A satellite antenna stands above a drone on a thin rod. Design the piece that holds the rod upright on the drone's cover.

- Rod: 4 mm diameter, vertical, on the cover's centre.
- Cover: flat sheet, 2.5 mm thick, with four 2.7 mm holes at 90° on a 15 mm radius. M2.5 button-head screws go in from above, with nuts beneath.
- Load: about 35 g of antenna, seat and rod, 65 mm above the cover. A 3 g landing makes this 1 N sideways.
- The rod must stand square without further adjustment.
- Outdoors, dry weather. 150 a year.

One newton at 65 mm is only 65 N mm, so squareness matters here, not strength. A socket 14 mm deep, three and a half rod diameters, guides the rod. Its 4.1 mm bore leaves room for epoxy.

The boss around it is 9 mm in diameter. It stands on a 2 mm thick cross, 42 mm over its arms, one arm to each screw. A full disc of that reach would add weight between the screws and hold nothing. The arms are 8 mm wide and run into a 22 mm centre.

The screw holes are slots, 9 mm long and pointing outward, so the radius of the screw circle is not critical. Each slot's sides still stop the foot from shifting across it, and the four together centre the mast.

Boss and cross are milled in one piece from 6061-T6, from the top, then turned over and faced. The underside is faced parallel to the cross, so the bore stands square to it.

The part in CadQuery (millimetres):

```python
"""Mast foot."""

import math
import cadquery as cq

CLEAR = {2.5: 2.7, 3: 3.2, 4: 4.3}
PLAY = 0.1  # on the diameter of the rod's socket
FOOT_SPAN = 42
FOOT_T = 2
FOOT_H = 14
FOOT_SCREW_R = 15
MAST_D = 4


def radius_of(edge):
    return math.hypot(edge.Center().x, edge.Center().y)


arm = cq.Workplane("XY").rect(FOOT_SPAN, 8).extrude(FOOT_T).edges("|Z").fillet(2.5)

cross = (
    cq.Workplane("XY")
    .circle(11)
    .extrude(FOOT_T)
    .union(arm)
    .union(arm.rotate((0, 0, 0), (0, 0, 1), 90))
    .edges("|Z")
    .filter(lambda e: radius_of(e) < 12)
    .fillet(2)
)

slots = (
    cq.Workplane("XY")
    .polarArray(FOOT_SCREW_R - 1, 0, 360, 4)
    .slot2D(9, CLEAR[2.5])
    .extrude(FOOT_T)
)

foot = (
    cross.cut(slots)
    .union(cq.Workplane("XY").circle(4.5).extrude(FOOT_H))
    .cut(cq.Workplane("XY").circle((MAST_D + PLAY) / 2).extrude(FOOT_H))
)

result = foot
```
